The owner of a robot vacuum opens this lid to reach the filter, and should see through it when the filter needs cleaning. It covers an opening 66.4 mm long and 104 mm wide that starts 0.9 mm behind the hinge axis. The filter tray's rim and a foam seal support it 1 mm below that axis. The hinge has open-topped slots, 2.3 mm wide and reaching 59.4 mm to either side of the middle; metal strips close them 1.2 mm above the axis. The slots are open to the front too: there the dust bin's wall ends 1.15 mm below the axis, and the strips' bent ends close them 1.35 mm ahead of it. In the robot, two ribs, 30 mm to either side of the middle, also end 1.2 mm above the axis, and the edge that the bin slides in under is 3.1 mm above it. The lid must fold 186° forward, clear of the tray. Suction of 6.5 kPa presses it down with about 45 N. Yearly quantity: 100,000.

Clear and tough enough for a hinged part means polycarbonate, injection moulded.

A flat plate of 2 mm fills the height between seal and ribs and leaves 0.2 mm under the ribs. Its edge rests on the tray all round, so 6.5 kPa bends it by only about 0.5 mm in the middle. At the sides and rear it is 0.25 mm smaller than the opening.

The hinge pin is part of the plate: a 2 mm round bar along the front edge, 118 mm long, with its axis at mid-thickness. Its ends drop into the slots from above, and the strips then hold them, so no separate pins are needed. Because the axis lies at the very edge, the lid can fold right over to the front.

The lid is lifted by a ridge near the rear edge, pinched between finger and thumb. It is 1.5 mm high, 1.2 mm thick and 20 mm long, runs front to rear at mid-width, and passes 0.6 mm below the robot's edge. A finger hold sunk 1 mm, with sides that lean outward by 30°, can't lift the lid: a finger slips out, and the lid's own edge is out of reach in the opening. The low ridge is enough, because the lid weighs about 17 g and its weight takes only about 0.1 N to raise there. The mould parts on the hinge axis, and the gate sits in the middle of the underside, away from the seal.

The model, in build123d:

```python
"""Bin lid, closed, in its place in the robot.

The origin is on the floor under the robot's centre; the hinge axis runs along y at x = 89.7, z = 71.4, and the front is toward -x.
"""

import math
from build123d import *

WALL = 2
DRAFT = 1  # degrees
CHAMBER_X = (90.6, 157)
CHAMBER_Y = 52
BIN_HINGE = (89.7, 71.4)
BIN_LID_Z = 70.4


def sin(angle):
    return math.sin(math.radians(angle))


def cos(angle):
    return math.cos(math.radians(angle))


def polar(r, angle, x=0, y=0):
    return x + r * cos(angle), y + r * sin(angle)


def circle(d, x=0, y=0):
    with BuildSketch() as sketch:
        with Locations((x, y)):
            Circle(d / 2)
    return sketch.face()


def polygon(points, r=0):
    """A closed outline. A point's third number, or else r, rounds that corner."""
    face = Face(Wire.make_polygon([point[:2] for point in points]))
    for point in points:
        if radius := point[2] if len(point) > 2 else r:
            face = face.fillet_2d(radius, [face.vertices().sort_by_distance((*point[:2], 0))[0]])
    return face if face.normal_at().Z > 0 else -face


def rect(x0, x1, y0, y1, r=0):
    return polygon([(x0, y0), (x1, y0), (x1, y1), (x0, y1)], r)


def wrap(*rounds):
    """The outline that a band takes round circles (x, y, r), listed counter-clockwise."""
    normals = []
    for (x0, y0, r0), (x1, y1, r1) in zip(rounds, rounds[1:] + rounds[:1]):
        normals.append(math.degrees(math.atan2(y1 - y0, x1 - x0) - math.acos((r0 - r1) / math.hypot(x1 - x0, y1 - y0))))
    edges = []
    for k, (x, y, r) in enumerate(rounds):
        start, sweep = normals[k - 1], (normals[k] - normals[k - 1]) % 360
        x1, y1, r1 = rounds[(k + 1) % len(rounds)]
        edges.append(Edge.make_three_point_arc(*(polar(r, start + sweep * t, x, y) for t in (0, 0.5, 1))))
        edges.append(Edge.make_line(polar(r, normals[k], x, y), polar(r1, normals[k], x1, y1)))
    return Face(Wire(edges))


def stadium(w, h, x=0, y=0):
    dx, dy, r = max(w - h, 0) / 2, max(h - w, 0) / 2, min(w, h) / 2
    return wrap((x - dx, y - dy, r), (x + dx, y + dy, r))


def faces_of(profiles):
    return [face for profile in (profiles if isinstance(profiles, list) else [profiles]) for face in profile.faces()]


def prism(profiles, a, b, draft=DRAFT, along="z"):
    """Sketches extruded from a to b along an axis, narrowing toward b by the draft. Across x a sketch is drawn in (y, z), across y in (x, z)."""
    plane = {"z": Plane.XY.offset(a), "x": Plane.YZ.offset(a), "y": Plane.XZ.offset(-a)}[along]
    way = {"z": Vector(0, 0, 1), "x": Vector(1, 0, 0), "y": Vector(0, 1, 0)}[along] * math.copysign(1, b - a)
    solids = []
    for face in faces_of(profiles):
        solid = Solid.extrude(plane * face, way * abs(b - a))
        if draft:
            walls = [wall for wall in solid.faces() if abs(wall.normal_at().dot(way)) < 0.5]
            solid = solid.draft(walls, Plane(plane.origin, z_dir=way), draft)
        solids.append(solid)
    return solids[0] if len(solids) == 1 else solids


def pad(profiles, a, b, draft=DRAFT, along="z"):
    add(prism(profiles, a, b, draft, along))


def chamber_outline(by=0, least=0.5):
    return rect(CHAMBER_X[0] - by, CHAMBER_X[1] + by, -CHAMBER_Y - by, CHAMBER_Y + by, max(2 + by, least))


x, z = BIN_HINGE
with BuildPart() as lid:
    pad(chamber_outline(-0.25) + rect(x, x + 9, 0.25 - CHAMBER_Y, CHAMBER_Y - 0.25), BIN_LID_Z, BIN_LID_Z + WALL, 0)
    pad(circle(WALL, x, z), -CHAMBER_Y - 7, CHAMBER_Y + 7, 0, "y")  # its ends are the pivots, which the metal strips hold in their slots
    pad(stadium(20, 1.2, CHAMBER_X[1] - 12), BIN_LID_Z + WALL, BIN_LID_Z + WALL + 1.5)  # ridge to lift it by; it passes 0.6 under the robot's edge

result = lid.part
```
